The flight controller of a small multirotor sits over a hatch in the body's top plate. This piece bridges the hatch and carries it.

Requirements, measured from the hatch's centre:
- The hatch is 122 mm wide and 168 mm long, with cut corners.
- Four M3 threads in the plate, 133 mm apart across and 72 mm along.
- The controller is 52 mm wide, 80 mm long and weighs 85 g. It stands on four 14 mm square foam pads, centred 32 mm apart across and 60 mm along.
- Its leads leave both ends and drop through the hatch about 58 to 63 mm from the centre.
- It comes off for access to the power board below.
- It works under a rain cover, with rotor vibration.
- 150 a year.

A flat plate is enough for an 85 g controller, so I laser-cut it from 2 mm 7075 with no bends and no threads.

At 144 mm wide it overlaps the hatch by 11 mm on each side, where the four 3.4 mm holes sit. It is only 92 mm long. That leaves 38 mm of open hatch at each end, so the leads drop straight past its edges without grommets.

Two slots, 24 by 64 mm, flank the controller and take out about 16 g. They leave a 64 mm middle strip, wider than the controller, so all four pads have full support. The strip joins the screwed edges through 14 mm of metal at each end. Four screws release the deck for access below.

CAD program (build123d, mm):

```python
"""Controller deck."""

from build123d import *

HATCH_DECK = (144, 92, 2)
HATCH_SCREWS = (133, 72)


def corners(width, length, x=0, y=0):
    return [(x + i * width / 2, y + j * length / 2) for i in (-1, 1) for j in (-1, 1)]


with BuildPart() as deck:
    with BuildSketch():
        RectangleRounded(*HATCH_DECK[:2], 8)
        with Locations((44, 0), (-44, 0)):
            SlotOverall(64, 24, 90, mode=Mode.SUBTRACT)
        with Locations(*corners(*HATCH_SCREWS)):
            Circle(1.7, mode=Mode.SUBTRACT)
    extrude(amount=HATCH_DECK[2])

result = deck.part
```
